One spare drive should go on the left wall of a server case, standing on edge: either a 3.5-inch drive (147 mm long, bottom holes 95.25 x 76.2 mm) or 2.5-inch ones (61.72 x 76.6 mm).

Your piece mounts on four M3 posts whose ends are 7 mm off the wall. Take the middle of the four as datum, y forward and z up; the posts are at y ±77, z ±43.5 mm. A radiator begins at y 87, and a bracket on the wall comes down to z 59. The drive sits on the side away from the wall, and its screws go in from the wall side.

Allow for a 100 N push on the drive while a cable is plugged in. Indoors, 3,000 a year.

There are 7 mm behind the posts' ends, so I use them for stiffening: a 168 x 104 mm plate with long edges flanged toward the wall, ending 1 mm short of it. It is 1.0 mm galvanised DX51D, turret-punched with two brake bends.

The 3.5-inch drive just fits lengthwise between the heads of the mounting screws. Its own screws fall 47.6 mm from the middle, right beside the flanges. There the plate is notched 3.8 mm wide for the screw, and the flange is cut 8 mm wide for its head.

Those notches cost strength. Beside a 31 mm hole only about 61 mm of flat sheet is left, and the outer 3 mm of each flange, which runs on past the cut. Together they have a second moment of area of 146 mm⁴ and reach 6.05 mm from the neutral axis, so a central 100 N gives 50 × 44.8 × 6.05 / 146 = 93 MPa there. The middle of the plate has whole flanges, 176 mm⁴ and 6.14 mm, but bends more: 50 × 77 × 6.14 / 176 = 134 MPa. DX51D has no guaranteed yield strength, and 270 MPa is only its lowest tensile strength; I reckon with 140, the least for DX52D, and on that the plate only just holds. The sum leaves out local bending at the cuts, so I would test that.

Other 3.4 mm holes take one 2.5-inch drive lengthwise or two side by side. The 3.5-inch drive's connectors face the radiator, 13.5 mm away, and need angled plugs.

The model, in CadQuery:

```python
"""Side plate. The origin lies in the middle of the face that bears on the posts."""

import cadquery as cq

T = 1.0                     # sheet; every bend has an inside radius of one thickness
BEND = 2 * T                # from a flange's outer face to the start of its bend
M3_CLEAR = 3.4
SIDES = (-1, 1)
SMALL_DRIVE = (61.72, 76.6)                     # bottom holes of a 2.5-inch drive
LARGE_DRIVE = (95.25, 44.45, 76.2)              # bottom holes of a 3.5-inch drive
DRIVE_HOLE = 3.8
BIG_HOLE = 31
PLATE_L, PLATE_WAIST, PLATE_H, PLATE_FLANGE = 168, 128, 104, 7
PLATE_BAY, PLATE_BIG_PITCH, HEAD_ROOM = (39, 27), 59, 8     # half heights of the cut-outs at its end and at its waist
PLATE_SCREWS = [(i * 77, k * 43.5) for i in SIDES for k in SIDES]
PLATE_HOLES = [(i * SMALL_DRIVE[1] / 2 + 17, k * SMALL_DRIVE[0] / 2) for i in SIDES for k in SIDES]
PLATE_HOLES += [(y + dy, k * SMALL_DRIVE[1] / 2) for y in (-69, 5) for dy in (0, SMALL_DRIVE[0]) for k in SIDES]
PLATE_NOTCHES = [(y - 44, k * LARGE_DRIVE[0] / 2) for y in (0, LARGE_DRIVE[2]) for k in SIDES]    # a 3.5-inch drive lies between the plate's screws


end, waist = PLATE_L / 2, PLATE_WAIST / 2
mouth, root = PLATE_BAY

# the folded sheet: a channel with its flanges towards -x
inside = (
    cq.Workplane("XY", origin=(T - PLATE_FLANGE, 0, 0))
    .box(PLATE_FLANGE - T, PLATE_L, PLATE_H - 2 * T, centered=(False, True, True))
    .edges("|Y and >X").fillet(BEND - T)
)
plate = (
    cq.Workplane("XY", origin=(T - PLATE_FLANGE, 0, 0))
    .box(PLATE_FLANGE, PLATE_L, PLATE_H, centered=(False, True, True))
    .edges("|Y and >X").fillet(BEND)
    .cut(inside)
)

for s in SIDES:
    bay = (
        cq.Workplane("YZ")
        .polyline([(s * end, mouth), (s * waist, root), (s * waist, -root), (s * end, -mouth)])
        .close()
        .extrude(T)
    )
    plate = plate.cut(bay)

plate = plate.cut(cq.Workplane("YZ").rarray(PLATE_BIG_PITCH, 1, 2, 1).circle(BIG_HOLE / 2).extrude(T))
plate = plate.cut(cq.Workplane("YZ").pushPoints(PLATE_HOLES + PLATE_SCREWS).circle(M3_CLEAR / 2).extrude(T))

# a 3.5-inch drive's screws, with room for their heads
plate = plate.cut(
    cq.Workplane("YZ", origin=(-T, 0, 0))
    .pushPoints(PLATE_NOTCHES)
    .rect(DRIVE_HOLE, DRIVE_HOLE)
    .extrude(2 * T)
)
plate = plate.cut(
    cq.Workplane("YZ", origin=(-T - BEND, 0, 0))
    .pushPoints([(y, z / abs(z) * PLATE_H / 2) for y, z in PLATE_NOTCHES])
    .rect(HEAD_ROOM, 2 * (BEND + T))
    .extrude(2 * BEND)
)

result = plate
```
